- Lower shell of a benchtop lab mixer, carrying ballast, drive and cover. 10,000 a year.
- Datum: bench z 0, centre line x 0, y forward; mm.
- Cover: outline 130 wide, y −86 to 79. Seam at z 20.5 (y −25), 56.5 at the rear, 30.5 in front. Its 3 mm rim is rebated inside, 2.25 high, from 1.4 in. Oval posts 6.2 × 5, piloted for 2.9 screws, end at z 41 at (±40,−67), (±36.5,52.5).
- Ballast, 2.3 kg: underside z 11.5, M5 threads at (±52,−2).
- Rubber feet, 28 across: 7 mm stems at (±49.5,−62), (±33.5,63), grooved for a panel from z 7.5 to 10.5.
- C14 inlet: cut-out 27.5 × 20, panel 2.5, at (−22.5,−83.8,41.5), facing 5° outward.
- Fuse holder: ears at (−3.5,−70), (29.5,−70), z 20.
- Loads: 62 N on the feet, 40 N from the plug.
- Mains inside, air to 85 °C, ethanol wiping; seepage must drain.

Mains parts sit directly in this shell, so it is moulded in flame-retardant ABS. Air at 85 °C is close to what ABS stands, and this and the ethanol are to be tested.

Floor and walls are 3 mm, which also fits the grooves of the feet. The walls have 1° of draft. The inlet's cut-out faces backward and needs a slide; round it the wall is thinned to a flat seat, so that the inlet's snaps can catch.

A lip 2 mm high and 1.4 mm thick enters the cover's rebate and locates the rim all round. Four bosses rise to z 43, and their 2 mm deep sockets centre the cover's posts before the screws go in. The screw heads sink into 3 mm recesses, clear of the feet that cover them.

The ballast stands on five pads 1 mm high. Liquid can therefore run beneath it to a 6.5 mm drain hole.

The part in build123d (millimetres):

```python
"""Tub."""

import math
from functools import cache
from itertools import accumulate
from build123d import *

REAR = [(0, -86), (22, -85), (42, -82.5), (55, -77.5), (62, -70), (64.5, -58), (64, -42), (64, -25), (65, -8), (63, 9)]
FRONT = [(59.5, 26), (55.5, 42), (50.5, 58), (45.5, 68), (37, 74), (22, 77.5), (0, 79)]
WALL = 3
SEAM_REAR, SEAM_LOW, SEAM_FRONT = (-81, 56.5), (-25, 20.5), (74, 30.5)  # y, z
COVER_LEAN, TUB_LEAN = (7.5, 4, 4), (-1, -1, -1)  # draft at the sides, rear and front
BOTTOM, BOTTOM_R = 7.5, 4
FLOOR = BOTTOM + WALL
LIP_H, LIP_PLAY = 2, 0.25
STEM_D = 7
FEET = [(s * x, y) for x, y in ((49.5, -62), (33.5, 63)) for s in (-1, 1)]
CASE_SCREWS = [(s * x, y) for x, y in ((40, -67), (36.5, 52.5)) for s in (-1, 1)]
CASE_SEAT, CASE_RECESS_D = 10.5, 7
CASE_JOINT = 41
CASE_POST = (6.2, 5)
SOCKET_H = 2
TAPPING_HOLE = 3.2
PILOT_D = 2.3
BOSS_D = 6
BALLAST_SCREWS = [(-52, -2), (52, -2)]
BALLAST_PADS = [*BALLAST_SCREWS, (-42, -42), (42, -42), (0, 34)]
DRAIN, DRAIN_D, SPRUE, SPRUE_D = (40.5, -17.5), 6.5, (0, -4), 4
INLET_AT = (-22.5, -83.8, 41.5)
INLET_YAW = 5
INLET_W = 30
INLET_H = 22
INLET_CUT_W = 27.5
INLET_CUT_H = 20
FUSE_AT = (13, -70, 20)
FUSE_EARS = 33
BALLAST_Z = FLOOR + 1
UP = (Align.CENTER, Align.CENTER, Align.MIN)


def tan(degrees):
    return math.tan(math.radians(degrees))


def seam_z(y):
    """The seam sweeps up from its lowest place to the rear and to the front."""
    end_y, end_z = SEAM_REAR if y < SEAM_LOW[0] else SEAM_FRONT
    way = min((y - SEAM_LOW[0]) / (end_y - SEAM_LOW[0]), 1)
    return SEAM_LOW[1] + (end_z - SEAM_LOW[1]) * math.sin(way * math.pi / 2) ** 2


FUSE_SCREWS = [(FUSE_AT[0] + s * FUSE_EARS / 2, FUSE_AT[1]) for s in (-1, 1)]
INLET_SEAT = Pos(INLET_AT) * Rot(0, 0, -INLET_YAW) * Rot(90, 0, 0)


def section(half, z, lean, inset):
    """An outline at height z: it leans from the seam by the draft, and lies inset inside the skin."""
    side, rear, front = (tan(a) for a in lean)
    width = max(x for x, y in REAR)
    points = []
    for x, y in half:
        rise = z - seam_z(y)
        points.append(Vector(x * (1 - side * rise / width), y * (1 - rise * (rear / -REAR[0][1] if y < 0 else front / half[-1][1])), z))
    steps = [0, *accumulate(math.dist(a, b) for a, b in zip(half, half[1:]))]
    ends = [Vector(0, 1) if half[0][0] else Vector(1, 0), Vector(-1, 0)]
    skin = Edge.make_spline(points, ends, parameters=steps, scale=False)
    points = [p + skin.tangent_at(p).rotate(Axis.Z, 90) * inset for p in points]
    right = Edge.make_spline(points, ends, parameters=steps, scale=False)
    back = [Edge.make_line(points[0], (-points[0].X, points[0].Y, z))] if half[0][0] else []
    return Wire([right, right.mirror(Plane.YZ), *back])


def drafted(half, z0, z1, lean, inset=0):
    return Solid.make_loft([section(half, z, lean, inset) for z in (z0, z1)], ruled=True)


@cache
def under_seam(lift=0):
    """All that lies below the seam, or below a line so much higher."""
    with BuildPart() as under:
        with BuildSketch(Plane.YZ):
            with BuildLine():
                seam = Spline([(y, seam_z(y) + lift) for y in range(-140, 141, 7)])
                Polyline(seam @ 1, (140, -60 + lift), (-140, -60 + lift), seam @ 0)
            make_face()
        extrude(amount=130 + lift, both=True)
    return under.part


def tub_body(inset):
    with BuildPart() as body:
        add(drafted(REAR + FRONT, BOTTOM + inset, 65 + inset, TUB_LEAN, inset))
        fillet(body.faces().sort_by(Axis.Z)[0].edges(), BOTTOM_R - inset)
    return body.part


@cache
def tub_skin():
    """The tub's outside, with what is sunk into it from below."""
    with BuildPart() as skin:
        add(tub_body(0))
        with Locations(*[(x, y, BOTTOM) for x, y in CASE_SCREWS]):
            Cone(CASE_RECESS_D / 2, CASE_RECESS_D / 2 - 0.1, CASE_SEAT - BOTTOM, align=UP, mode=Mode.SUBTRACT)
        with Locations((*SPRUE, BOTTOM)):  # dimple round the gate
            Cone(SPRUE_D / 2 + 2, SPRUE_D / 2 + 1.5, 0.4, align=UP, mode=Mode.SUBTRACT)
            Cone(SPRUE_D / 2, SPRUE_D / 2 + 0.1, 0.4, align=UP)
    return skin.part


@cache
def tub_hollow():
    """The room in the tub and above its rim, with the lip, the bosses of case and fuse holder, the ballast's pads and the floor's holes."""
    with BuildPart() as hollow:
        with Locations((0, 0, FLOOR)):
            Box(240, 260, 100, align=UP)
        add(under_seam(), mode=Mode.SUBTRACT)
        add(drafted(REAR + FRONT, 12, 70, COVER_LEAN, WALL / 2 + LIP_PLAY / 2) & under_seam(LIP_H) - under_seam(-1), mode=Mode.SUBTRACT)
        add(tub_body(WALL))
        with Locations(*[(x, y, FLOOR) for x, y in CASE_SCREWS]):
            Cone(5.05, 4.7, CASE_JOINT + SOCKET_H - FLOOR, align=UP, mode=Mode.SUBTRACT)
        with Locations(*[(x, y, CASE_JOINT) for x, y in CASE_SCREWS]):
            Cone(CASE_POST[0] / 2 + 0.15, CASE_POST[0] / 2 + 0.7, SOCKET_H, align=UP)
        with Locations(*[(x, y, FLOOR) for x, y in FUSE_SCREWS]):
            Cone(BOSS_D / 2 + 0.2, BOSS_D / 2, FUSE_AT[2] - FLOOR, align=UP, mode=Mode.SUBTRACT)
            Cone(PILOT_D / 2 - 0.09, PILOT_D / 2, FUSE_AT[2] - FLOOR, align=UP)
        with Locations(*[(x, y, FLOOR) for x, y in BALLAST_PADS]):
            Cone(6, 5.5, BALLAST_Z - FLOOR, align=UP, mode=Mode.SUBTRACT)
        with Locations(*[(x, y, CASE_SEAT) for x, y in CASE_SCREWS]):
            Cone(TAPPING_HOLE / 2, TAPPING_HOLE / 2 + 0.27, CASE_JOINT - CASE_SEAT, align=UP)
        for places, d in ((FEET, STEM_D), (BALLAST_SCREWS, 5.5), ([DRAIN], DRAIN_D)):
            with Locations(*[(x, y, BOTTOM) for x, y in places]):
                Cone(d / 2, d / 2 + 0.05, WALL + 2, align=UP)
    return hollow.part


@cache
def inlet_cuts():
    """Cut-out for the C14 inlet, and a flat seat for its flange. Both are drafted to draw straight back."""
    slant = (WALL + 1) * tan(INLET_YAW + 0.5)
    with BuildPart() as cuts:
        with BuildSketch(Plane(INLET_SEAT).offset(-WALL - 1)):
            Rectangle(INLET_CUT_W - 0.1, INLET_CUT_H - 0.1)
        with BuildSketch(Plane(INLET_SEAT * Pos(slant / 2, 0))):
            Rectangle(INLET_CUT_W - 0.1 + slant, INLET_CUT_H)
        loft()
        with BuildSketch(Plane(INLET_SEAT)):
            Rectangle(INLET_W + 0.6, INLET_H + 0.6)
        extrude(amount=30, taper=-INLET_YAW - 0.5)
    return cuts.part


with BuildPart() as tub:
    add(tub_skin())
    add([tub_hollow(), inlet_cuts()], mode=Mode.SUBTRACT)

result = tub.part
```
